Under our bottle conveyor the empty slat chain comes back upside down, its flat slats riding on five rollers 361 mm apart. Please design the roller. We need 1500 a year.

Each one turns on a fixed aluminium bar, 12 mm across and 137 mm long between the side walls. Take the middle of that bar as zero. The slats are 101.6 mm wide and pass 16.95 mm above the axis when the chain is taut. Each wall has a bottom flange that reaches in to 45 mm from the middle, with its top face 9.5 mm below the axis. The bend between wall and flange has an inside radius of 3 mm.

The chain weighs 3.1 kg/m, so one roller carries 3.1 · 0.361 · 9.8 = 11 N, at a chain speed of 10.3 m/min. The conveyor is wiped wet and nobody will oil the rollers.

With 11 N on it and no oil, the roller can be its own bearing. Acetal slides dry on the aluminium bar and takes up little water. It is turned from rod, with the bore drilled right through at 12.2 mm, 0.2 over the bar.

The drum is 33.8 mm across. With 0.2 mm of room in the bore the roller hangs 0.1 mm low on its bar, so its top lies 0.15 mm under the taut slats (16.95 - 16.9 + 0.1) and takes the chain as soon as it sags. At 10.3 m/min it turns at about 97 rpm (10 300 / (π · 33.8)).

A drum of that size hangs below the flanges, which are only 9.5 mm under the axis. It therefore has to fit between them: 84 mm long in a gap of 90 leaves 3 mm at each end.

Beyond the drum a thin hub, 16 mm across, passes 1.4 mm above the flanges. It is 135 mm long overall, so that the walls themselves keep the roller central, with 0.9 mm of play at each end and no collars.

That play needs the 1 mm chamfer outside on both ends of the hub. The lower edge of a square end would run onto the 3 mm bend at the foot of the wall after only 0.5 mm.

The part in CadQuery (millimetres):

```python
"""Return roller."""

import cadquery as cq

FRAME_Y = 70  # outer faces of the side plates
FRAME_T = 1.5
FRAME_IN = FRAME_Y - FRAME_T
SPACER_D = 12
ROLLER_D = 33.8
ROLLER_L = 84
ROLLER_HUB_D = 16


def make_return_roller():
    hub = (
        cq.Workplane("XY")
        .circle(ROLLER_HUB_D / 2)
        .extrude(FRAME_IN - 1, both=True)
        .edges("%CIRCLE")
        .chamfer(1)  # clears the bend at the foot of the wall
    )
    roller = (
        cq.Workplane("XY")
        .circle(ROLLER_D / 2)
        .extrude(ROLLER_L / 2, both=True)
        .edges("%CIRCLE")
        .chamfer(1)
        .union(hub)
        .faces(">Z")
        .workplane()
        .hole(SPACER_D + 0.2)
    )
    return roller


result = make_return_roller()
```
